The plate that carries the robot's caster needs stiffening from below, by one rail on each side of the swivel.

Measure from the front face of the floor's step, on the centreline, at the plate's underside. A 20 mm high cross rail stands 158.5 mm ahead, its top at the plate's underside. The caster's housing, 42 mm in diameter, passes down through the plate on the centreline, 132 mm ahead. Its nuts under the plate reach 23 mm out from the centreline; the next nuts begin at 49 mm. The fork turns 39 mm below the plate.

At a kerb the caster puts a moment of 79 N m, taken at the cross rail's mid-height, into the plate at the housing, in the fore-and-aft plane, shared by the two rails. All joints are welded and then powder coated. Yearly need: 600.

Between the two rows of nuts there is a lane 26 mm wide. A 20 mm square tube fits it with room for the weld, and matches the height of the cross rail ahead. It is sawn square at both ends, 158.5 mm long, to butt against step and cross rail.

Each rail takes half of the moment, 39.6 N m, applied 132 mm along its length. As a beam held at both ends it bends by at most 39.6 × 132 / 158.5 = 33 N m. With a 2 mm wall the section modulus is about 756 mm³, so the stress is 44 MPa, which 6063-T6 bears even where welding has softened it.

Welding closes both ends. One 6 mm hole at mid-length, in one wall only, lets hot gas out; with that wall turned down, it also drains washing water before coating.

The model, in FreeCAD:

```python
"""Caster rail. It is drawn along x, which runs fore and aft in the robot, with the origin at its middle; the wall with the hole, at +y here, is turned down in the robot."""

import FreeCAD as App
import Part
from FreeCAD import Vector

SKIN = 1.5
SHOULDER, NOSE = -268, -448
RIVET_NUT_D = 6
TUBE, TUBE_WALL, TUBE_CORNER = 20, 2, 2
FRONT_RAIL_Y = NOSE + SKIN + TUBE / 2
X, Y = Vector(1, 0, 0), Vector(0, 1, 0)

length = SHOULDER - FRONT_RAIL_Y - TUBE / 2

bar = Part.makeBox(length, TUBE, TUBE, Vector(-length / 2, -TUBE / 2, -TUBE / 2))
bar = bar.makeFillet(TUBE_CORNER, [e for e in bar.Edges if e.BoundBox.XLength > length / 2])

bore = TUBE - 2 * TUBE_WALL
bar = bar.cut(Part.makeBox(length + 2 * TUBE, bore, bore, Vector(-length / 2 - TUBE, -bore / 2, -bore / 2)))

# its hole vents the welded tube
depth = 4
bar = bar.cut(Part.makeCylinder(RIVET_NUT_D / 2, 2 * depth, Y * (TUBE / 2 - depth), Y))

result = bar
Part.show(result)
```
